What it does: ties the two sides of a welded sampling skid together, and bears its floor or its upper plate.

- Runs between two side members of 6061 box, whose inner faces are 1,598.4 mm apart. They close its ends.
- Floor tubes have a 12.7 mm plate welded on top. Two others have such a plate below, out to 620 mm from the middle.
- Depth available for it: 55 mm.
- Load: up to 100 kg of gear and plate in air, spread along it, at three times its weight in a launch snatch.
- One floor tube also takes up to 7 kN, 620 mm from the middle, from the foot of a loaded manipulator.
- Sea water at up to 610 bar, drained on deck.
- Quantity: nine a year, preferably all alike.

One tube should serve floor and roof alike. It is 50.8 mm square 6061 with a 4.76 mm wall, sawn to 1,598.4 mm and welded at its ends.

The load is 100 × 3 × 9.81 = 2.94 kN. On simple supports that bends the middle with 2.94 × 1.6 / 8 = 0.59 kN·m. Less the hole there, the section has 9,630 mm³, so it sees 61 MPa. Under the manipulator, 7 × 0.179 × (1.42 / 1.6)² = 0.99 kN·m acts at the nearer weld, or 80 MPa. Welded 6061 bears about 110.

A sealed tube would be crushed at depth. Three 13.5 mm holes pass through top and bottom, in the middle and 700 mm to each side. Where a plate covers one face, the other stays open, so no tube needs drilling to suit its place. The outer holes lie near the ends, so water and air get out when the skid leans.

The part in FreeCAD (millimetres):

```python
"""Skid cross tube."""

import FreeCAD as App
import Part
from FreeCAD import Vector


RAIL_W = 50.8
TUBE_W = 50.8
TUBE = (TUBE_W, TUBE_W, 4.76)
CLEARANCE = {3: 3.4, 4: 4.5, 5: 5.5, 6: 6.6, 8: 9, 10: 11, 12: 13.5, 16: 17.5}
HALF_W = 850
INNER_Y = HALF_W - RAIL_W


def block(x, y, z):
    """A box between two values on each axis."""
    return Part.makeBox(x[1] - x[0], y[1] - y[0], z[1] - z[0], Vector(x[0], y[0], z[0]))


def box_tube(section, x0, x1):
    """Box section along x."""
    width, height, wall = section
    outer = block((x0, x1), (-width / 2, width / 2), (-height / 2, height / 2))
    bore = block((x0 - height, x1 + height), (wall - width / 2, width / 2 - wall), (wall - height / 2, height / 2 - wall))
    return outer.cut(bore)


tube = box_tube(TUBE, -INNER_Y, INNER_Y)
holes = [Part.makeCylinder(CLEARANCE[12] / 2, 2 * TUBE_W, Vector(x, 0, -TUBE_W)) for x in (-700, 0, 700)]

result = tube.cut(holes)
Part.show(result)
```
